- Closes the flank of a robotic mower between chassis and drive wheel, against grass, mud and thrown grit.
- Datum: the wheel axis; x rearward, y up, depth outward from the mower's centre plane.
- Behind it is the drive's flange plate, 65 mm square, whose outer face is at depth 139.5. Four 4.8 mm screws at x ±27, y ±27 hold the drive on the chassis.
- The drive's round nose passes through, with four screw heads round it that reach a radius of 24 mm.
- The wheel turns with its inner face at depth 147 and its tread at radius 105. The gap ahead of the tread is to be closed as well.
- The chassis wall lies at a depth of about 123, and a chassis flange overhangs at y 39.5, falling ahead of x −96 to y 29.3 at x −121.
- Ahead of x −123 the chassis' apron hangs from that flange down to y −2, with its outer face at a depth of about 142.
- A screw of the upper cover sits under the flange at x −50.5, depth 135.5. Its head is 7.4 mm across, and it is driven from below when this piece is already on.
- Make 20,000 a year.

The piece is a splash plate that stones hit, so it is moulded in plain PP, which bends rather than cracks. It is 2.8 mm thick, and its outer face stays 4.7 mm from the wheel.

It has no fixings of its own. The drive's four screws pass through 5.3 mm holes and clamp it against the flange. The price is some loss of clamping force as the PP creeps under the heads.

A central hole of 51 mm clears the nose and the ring of screw heads. The plate runs from x −121 to 44, so its front end shows ahead of the tread and closes the gap there. A rib along that end reaches in to about 2 mm from the chassis wall. Two more ribs run back from it to x −64 and stiffen the front end. They stop there to leave the driver its way to the upper cover's screw, so the 31.5 mm between them and the flange plate is bare, and the piece bends most there. All ribs point inward, so the mould opens straight.

The part in build123d (millimetres):

```python
"""Left side cover. Closes the flank behind the wheel; z points outward."""

import math
from build123d import *

SKIN = 2.8  # the plate's thickness
DRAFT = 1.0
CLEAR = {2.9: 3.3, 3.5: 4.0, 3.9: 4.4, 4.8: 5.3}
PLATE_FACE = 139.5
DRIVE_PITCH = 54
SIDE_COVER = [(-121, -27, 2), (-42, -27, 4), (-35, -35, 4), (44, -35, 5), (44, 39, 3), (-96, 39, 8), (-121, 29, 2)]


def tan(degrees):
    return math.tan(math.radians(degrees))


def rect(x0, x1, y0, y1, r):
    return [(x0, y0, r), (x1, y0, r), (x1, y1, r), (x0, y1, r)]


def sides(corners):
    """A point, the direction and the inward normal of each side of an anticlockwise outline."""
    points = [Vector(c[0], c[1]) for c in corners]
    ways = [(b - a).normalized() for a, b in zip(points, points[1:] + points[:1])]
    return [(p, w, Vector(-w.Y, w.X)) for p, w in zip(points, ways)]


def outline(corners, z=0.0, inset=0.0):
    """The rounded outline at height z, moved in by inset (one number, or one for each side)."""
    lines, arcs = sides(corners), []
    insets = inset if isinstance(inset, list) else [inset] * len(corners)
    for k, (p, w, n) in enumerate(lines):
        _, w0, n0 = lines[k - 1]
        turn = math.atan2(w0.cross(w).Z, w0.dot(w))
        corner = p + (w0 * insets[k] - w * insets[k - 1]) * (-1 / math.sin(turn)) + Vector(0, 0, z)
        r = max(corners[k][2] - math.copysign(1, turn) * (insets[k] + insets[k - 1]) / 2, 0.5)
        run = r * math.tan(abs(turn) / 2)
        arcs.append((corner - w0 * run, corner + (w - w0).normalized() * (r / math.cos(turn / 2) - r), corner + w * run))
    edges = []
    for arc, following in zip(arcs, arcs[1:] + arcs[:1]):
        edges += [Edge.make_three_point_arc(*arc), Edge.make_line(arc[2], following[0])]
    return Wire(edges)


def prism(corners, z0, z1, draft=DRAFT, inset=0.0):
    """An outline drawn from z0 to z1, narrowing by the draft."""
    if not draft:
        return Solid.extrude(Face(outline(corners, z0, inset)), (0, 0, z1 - z0))
    return Solid.make_loft([outline(corners, z0, inset), outline(corners, z1, inset + abs(z1 - z0) * tan(draft))], True)


def rod(x, y, z0, z1, d):
    return Solid.make_cylinder(d / 2, abs(z1 - z0), Plane((x, y, min(z0, z1))))


def rib(a, b, root, tip, t, draft=0.6):
    """A drafted rib from a to b, t thick at its tip."""
    length, angle = math.dist(a, b), math.degrees(math.atan2(b[1] - a[1], b[0] - a[0]))
    return Pos(*a) * Rot(0, 0, angle) * prism(rect(0, length, -t / 2, t / 2, 0.6), tip, root, -draft)


DRIVE_SCREWS = [(x * DRIVE_PITCH / 2, y * DRIVE_PITCH / 2) for x in (-1, 1) for y in (-1, 1)]

with BuildPart() as cover:
    add(prism(SIDE_COVER, PLATE_FACE, PLATE_FACE + SKIN, 0))
    add(rib((-119.5, -11), (-119.5, 26), PLATE_FACE, 125, 1.6))
    add([rib((-119.5, y), (-64, y), PLATE_FACE, 129, 1.4) for y in (-8, 22)])
    add([rod(0, 0, 130, 150, 51), *[rod(x, y, 130, 150, CLEAR[4.8]) for x, y in DRIVE_SCREWS]], mode=Mode.SUBTRACT)

result = cover.part
```
